The shell of a DN80 water shut-off valve joins two pipes and guides a rubber-covered wedge that slides across the bore. Heights are from the bore axis.

- Pipes: EN 1092-2 PN16 flanges, rim 200 mm, eight 19 mm holes on 160, raised faces 133 × 3; 180 ± 2 mm face to face. Full 80 mm bore, no pocket for grit.
- Wedge, shut and unsqueezed: faces sloped 5° each, 35.2 mm apart at −40; width 101; sole radius 42.5. Squeeze 0.6 mm per face, 2.5 at the sole. Side grooves 12 wide, floors 85 apart. It lifts 85 mm.
- Bonnet: joint at +108, four M10 screws at ±31.5 × ±63. Its gasket, 3 wide and 4 high, measures 117 × 73 outside and needs 25% squeeze.
- Loads: 16 bar from either side, 24 in test; 13 kN closing thrust.
- Water to 80 °C, damp pits; 2,000 a year.

The body needs a round waterway, sloping seats and a chamber above them, inside one pressure-tight shell. Sand-cast ductile iron forms these round a single core. Only the flanges, joint, groove and holes are then cut; the wedge's rubber can seal on cast seats. Epoxy protects the iron.

The seats stand 34 mm apart at −40 and open at 5° per side, which gives the 0.6 mm squeeze. The floor is the bore itself, with sloping flanks beside it, so grit has no recess to settle in.

The tube wall is 6 mm. At 24 bar its hoop stress is 2.4 × 80/(2 × 6) = 16 MPa. The chamber's long walls would bend more if flat, so they bulge by 4.5 mm.

Two rails, 10 mm wide and 88 mm apart, leave 1 mm on each side in the wedge's grooves and stop it from turning. The gasket groove is 3 mm deep, so the 4 mm gasket is squeezed 25%.

The part in build123d (millimetres):

```python
"""Body."""

from collections import namedtuple
from math import cos, hypot, radians, sin, tan
from build123d import *

DOWN = (Align.CENTER, Align.CENTER, Align.MAX)
CUT, CLIP = Mode.SUBTRACT, Mode.INTERSECT
PITCH = {3: 0.5, 4: 0.7, 10: 1.5, 12: 1.75, 20: 1.5}
Tapped = namedtuple("Tapped", "size depth places")


def polar(r, angle):
    return r * cos(radians(angle)), r * sin(radians(angle))


def bolt_circle(d, count, start=0):
    return [polar(d / 2, start + 360 * k / count) for k in range(count)]


def corners(x, y):
    return [(x, y), (-x, y), (-x, -y), (x, -y)]


def mirrored(half):
    """A whole outline from its upper half."""
    return half + [(x, -y) for x, y in reversed(half)]


def land(d, z0, z1, start=0, end=0):
    """A length of one diameter in a turned outline, with chamfers (negative in a bore)."""
    return [(d - 2 * start, z0)] * bool(start) + [(d, z0 + abs(start)), (d, z1 - abs(end))] + [(d - 2 * end, z1)] * bool(end)


BORE, PIPE_D, LENGTH = 80, 92, 180
FLANGE_D, FLANGE_T, FACE_D, FACE_H = 200, 20, 133, 3
FLANGE_HOLES, FLANGE_HOLE_D = bolt_circle(160, 8, 22.5), 19
JOINT, JOINT_T, LUG_R = 108, 10, 13
BONNET_SCREWS = Tapped(10, 16.5, corners(31.5, 63))
CHAMBER, CHAMBER_Y = [(-45, 22, 27), (-15, 24.5, 29.5), (12, 27, 32.5), (40, 29.5, 35), (70, 30, 35.5), (JOINT - 2, 30, 35.5)], 58
ROOM = (25, 29.5, 52, 5)
SEAT_HALF, SEAT_ANGLE, SEAT_TOP = 17, 5, 50
SEAT_FLOOR = [(20, -32.5), (ROOM[2], -12.5)]
RAIL_W, RAIL_Y = 10, 44
GASKET_EDGE = (31.5, 36.5, 58.5, 12.5)
GASKET_GROOVE = (4.2, 3)


def level(z):
    return Plane.XY.offset(z)


def turned(outside, inside=()):
    """A round solid from its outside and its bore, each as (diameter, z) from the bottom up."""
    inside = inside or [(0, outside[0][1]), (0, outside[-1][1])]
    with BuildPart() as part:
        with BuildSketch(Plane.XZ):
            Polygon(*[(d / 2, z) for d, z in [*outside, *reversed(inside)]], align=None)
        revolve(axis=Axis.Z)
    return part.part


def drill(face, places, d, depth):
    with Locations(face), Locations(*places):
        Cylinder(d / 2, depth, align=DOWN, mode=CUT)


def tap_drill(holes):
    return round(holes.size - PITCH[holes.size], 1), holes.depth + 2 * PITCH[holes.size]


def tap(face, holes):
    drill(face, holes.places, holes.size, holes.depth)
    drill(face, holes.places, *tap_drill(holes))


def rounded(points, r):
    with BuildSketch() as sketch:
        Polygon(*points, align=None)
        fillet(sketch.vertices(), r)
    return sketch.sketch


def barrel(end, middle, half, r=0):
    """A rounded rectangle whose long sides bulge."""
    with BuildSketch() as sketch:
        with BuildLine():
            for s in (1, -1):
                ThreePointArc((s * end, -s * half), (s * middle, 0), (s * end, s * half))
                Line((s * end, s * half), (-s * end, s * half))
        make_face()
        if r:
            fillet(sketch.vertices(), r)
    return sketch.sketch


def barrels(rows, ruled=False, mode=Mode.ADD):
    loft([(level(z) * barrel(*row)).face() for z, *row in rows], ruled=ruled, mode=mode)


def joint_outline():
    """The flange between body and bonnet."""
    x, y = BONNET_SCREWS.places[0]
    return barrel(x + LUG_R - 2, 49.5, y + LUG_R, LUG_R)


def gasket_band(width):
    """A band inward from the outer wall of the gasket's groove, which the pressure holds the gasket against."""
    edge = barrel(*GASKET_EDGE).wire()
    return Face(edge, [edge.offset_2d(-width)])


def seat_half(z):
    return SEAT_HALF + (z + BORE / 2) * tan(radians(SEAT_ANGLE))


def body_outside(stock=0):
    end, lean = LENGTH / 2, 110 * tan(radians(1))
    front, back = end - FACE_H, end - FLANGE_T
    x, y = BONNET_SCREWS.places[0]
    lug = rounded([(10, 0), *corners(8.5, y + 8.5)[:2], (-10, 0), *corners(8.5, y + 8.5)[2:]], 8)
    with BuildPart() as part:
        with BuildSketch():  # the flange thins away from the parting
            Polygon((back, 110), (back - lean, 0), (back, -110), (front - lean, -110), (front, 0), (front - lean, 110), align=None)
        extrude(amount=110, both=True)
        add(Plane.YZ * turned(land(FLANGE_D, 0, end)), mode=CLIP)
        fillet(part.edges().filter_by(GeomType.LINE, reverse=True), 2)
        add(Plane.YZ * turned(land(PIPE_D, 0, front - 2) + [(FACE_D + 2 * FACE_H + 4, front - 2), (FACE_D - 2 * stock, end + stock)]))
        fillet([e for e in part.edges().filter_by_position(Axis.X, back - 2, back) if e.bounding_box().diagonal < 1.5 * PIPE_D and hypot(*tuple(e @ 0.5)[1:]) < PIPE_D / 2 + 1], 5)
        mirror(about=Plane.YZ)
        with BuildPart() as chamber:
            barrels([(*row, CHAMBER_Y + 1) for row in CHAMBER])
            with BuildSketch(Plane.YZ) as side:
                Polygon(*[(y, z) for z, y in mirrored([(-38, 20), (-15, CHAMBER_Y), (JOINT, CHAMBER_Y)])], align=None)
                fillet(side.vertices().group_by(Axis.Y)[1], 8)
            extrude(amount=50, both=True, mode=CLIP)
            fillet([e for e in chamber.edges() if abs((e @ 0.5).X) > 15 and abs((e @ 0.5).Y) > 25], 5)
        fillet([e for e in part.edges() if abs((p := e @ 0.5).X) < 36 and p.Z > -40 and abs(hypot(p.Y, p.Z) - PIPE_D / 2) < 0.01], 5)
        with BuildPart(mode=Mode.PRIVATE) as flange:
            extrude(level(JOINT + stock) * joint_outline(), -JOINT_T - stock - 1.5)
            with BuildSketch(Plane.YZ):  # draft on the underside
                Polygon((0, JOINT - JOINT_T - 1.5), (75, JOINT - JOINT_T), (75, 120), (-75, 120), (-75, JOINT - JOINT_T), align=None)
            extrude(amount=60, both=True, mode=CLIP)
            fillet([e for e in flange.edges() if e.bounding_box().max.Z < JOINT - 5 and e.bounding_box().size.Y + abs(e.center().Y) > 1], 2.5)
        add(flange.part)
        fillet(part.edges(Select.NEW), 3)
        with BuildPart():  # the lugs run on to the parting
            with BuildSketch(level(JOINT - 22)):
                with Locations((x, 0), (-x, 0)):
                    add(lug)
            lugs = extrude(amount=20)
            fillet(lugs.edges().group_by(Axis.Z)[0], 3.5)
        fillet(part.edges(Select.NEW), 1.8)
    return part.part


def body_room(prints=0):
    """Waterway, seats and chamber, with the two guide rails."""
    with BuildPart() as part:
        with BuildSketch(Plane.YZ):
            Polygon(*[(y, z) for z, y in mirrored([(z, y) for y, z in SEAT_FLOOR] + [(SEAT_TOP, ROOM[2])])], align=None)
        extrude(amount=40, both=True)
        with BuildSketch(Plane.XZ):
            Polygon(*[(x, z) for z, x in mirrored([(z, seat_half(z)) for z in (-BORE / 2, SEAT_TOP)])], align=None)
        extrude(amount=60, both=True, mode=CLIP)
        extrude(level(SEAT_TOP) * barrel(*ROOM), JOINT - SEAT_TOP + prints)
        with Locations((0, RAIL_Y + 10, 0), (0, -RAIL_Y - 10, 0)):
            Box(RAIL_W, 20, 2 * (JOINT - 3), mode=CUT)
        Cylinder(BORE / 2, LENGTH + 2 * prints, rotation=(0, 90, 0))
    return part.part


with BuildPart() as part:
    add(body_outside())
    add(body_room(), mode=CUT)
    for side in (Plane.YZ, -Plane.YZ):
        drill(side.offset(LENGTH / 2), FLANGE_HOLES, FLANGE_HOLE_D, FLANGE_T + 3)
    tap(level(JOINT), BONNET_SCREWS)
    extrude(level(JOINT) * gasket_band(GASKET_GROOVE[0]), GASKET_GROOVE[1], dir=(0, 0, -1), mode=CUT)

result = part.part
```
